- Job: hold the encoders' backup-battery board in the connector panel of a robot base, sealed from dust, with the cell reachable from outside.
- Datum: centre of the panel's window, on its outer face; Z points outward.
- Panel: 4 mm steel, window 60 x 100 mm, M4 threads at (±33, ±54).
- Cover: 80 x 122 x 2 mm, on the same screws. Its rubber gasket is 1.5 mm thick, 64 x 102 mm outside with 6 mm corners, and has a 54 x 94 mm window.
- Board: 50 x 90 x 1.6 mm, with 2.9 mm tapping screws at (±21, ±41). It needs 25 mm of room on the cell's side and 15 mm behind.
- A 5 mm cable leaves backward at (17, 0) through an M12 gland with a nut.
- Free depth behind the panel: 100 mm.
- 300 a year.

The part is a deep box with ledges, a flange and a gasket recess, needed 300 times a year. Printing it in PA12 powder saves a mould.

The box is 58 x 98 mm outside, 1 mm clear of the window all round, with 2 mm walls. Its 4 mm flange copies the cover's outline and holes, so the same four screws clamp both.

A recess 1.2 mm deep takes the gasket. At the screws the cover bottoms on the flange, however hard they are turned, and would squeeze a 1.5 mm gasket of solid rubber by 20%. Midway along the 108 mm between them it would not: 0.19 MPa on the gasket bows the 2 mm steel cover by the whole 0.3 mm, and solid rubber asks for 0.6 MPa or more at 20%. The long sides could then let dust in. So the gasket's designer is asked for soft closed-cell EPDM sponge of the same outline, but 2 mm thick, since sponge sheet varies by some 0.3 mm. The recess squeezes it by 40%: at under 0.1 MPa it bows the cover by under 0.16 mm, and stays squeezed by over 30% there. Until it replaces the 1.5 mm rubber one, the long sides are not surely sealed from dust.

Four corner posts, 12 mm square, carry the board 26 mm below the panel's face. That leaves 28 mm under the cover for the cell and 18 mm behind for the plug and the gland's nut. The posts grow out of the walls, and their 2.3 mm holes let the tapping screws cut their own threads. The gland has a 12.4 mm hole in the floor.

CAD program (OpenSCAD, mm):

```openscad
// Battery cup.

$fn = 96;
eps = 0.01;

BATTERY_SCREWS = [33, 54];
BOARD_HOLES = [21, 41];
BOARD_PLUG = 17;
CUP_X = 27;
CUP_Y = 47;
CUP_WALL = 2;
CUP_FLANGE = 4;
CUP_FLOOR = -44;
BOARD_Z = -26;
CUP_POST = 12;
GASKET = [32, 51, 6];  // half width, half length, corner radius
GASKET_SEAT = 1.2;  // soft sponge, squeezed by 40%
GASKET_PLAY = 0.4;
BATTERY_COVER = [40, 61, 4];  // half width, half length, corner radius
SCREW_CLEAR = 4.5;
PLUG_D = 12.4;
BOARD_SCREW_D = 2.3;
BOARD_SCREW_DEPTH = 10;

// A rectangle from -x to x and -y to y with rounded corners.
module outline(x, y, r) {
    offset(r = r) square([2 * (x - r), 2 * (y - r)], center = true);
}

// A rounded block between two levels.
module block(x, y, r, bottom, top) {
    translate([0, 0, bottom]) linear_extrude(top - bottom) outline(x, y, r);
}

// The children at a point and its mirror images across both axes.
module four(point) {
    for (sx = [-1, 1], sy = [-1, 1])
        translate([sx * point[0], sy * point[1], 0]) children();
}

// A hole that goes down from a level.
module drilled(level, d, depth) {
    translate([0, 0, level - depth]) cylinder(d = d, h = depth + eps);
}

difference() {
    union() {
        block(BATTERY_COVER[0], BATTERY_COVER[1], BATTERY_COVER[2], 0, CUP_FLANGE);
        block(CUP_X + CUP_WALL, CUP_Y + CUP_WALL, 4, CUP_FLOOR - CUP_WALL, CUP_FLANGE / 2);
    }

    four(BATTERY_SCREWS) drilled(CUP_FLANGE, SCREW_CLEAR, CUP_FLANGE + eps);

    // The room for the board, and below it the room between the corner posts
    for (p = [[CUP_X, CUP_Y, BOARD_Z],
              [CUP_X, CUP_Y - CUP_POST, CUP_FLOOR],
              [CUP_X - CUP_POST, CUP_Y, CUP_FLOOR]])
        block(p[0], p[1], 2, p[2], CUP_FLANGE + eps);

    // Gasket seat
    block(GASKET[0] + GASKET_PLAY, GASKET[1] + GASKET_PLAY, GASKET[2] + GASKET_PLAY,
          CUP_FLANGE - GASKET_SEAT, CUP_FLANGE + eps);

    translate([BOARD_PLUG, 0, 0]) drilled(CUP_FLOOR, PLUG_D, CUP_WALL + eps);
    four(BOARD_HOLES) drilled(BOARD_Z, BOARD_SCREW_D, BOARD_SCREW_DEPTH);
}
```
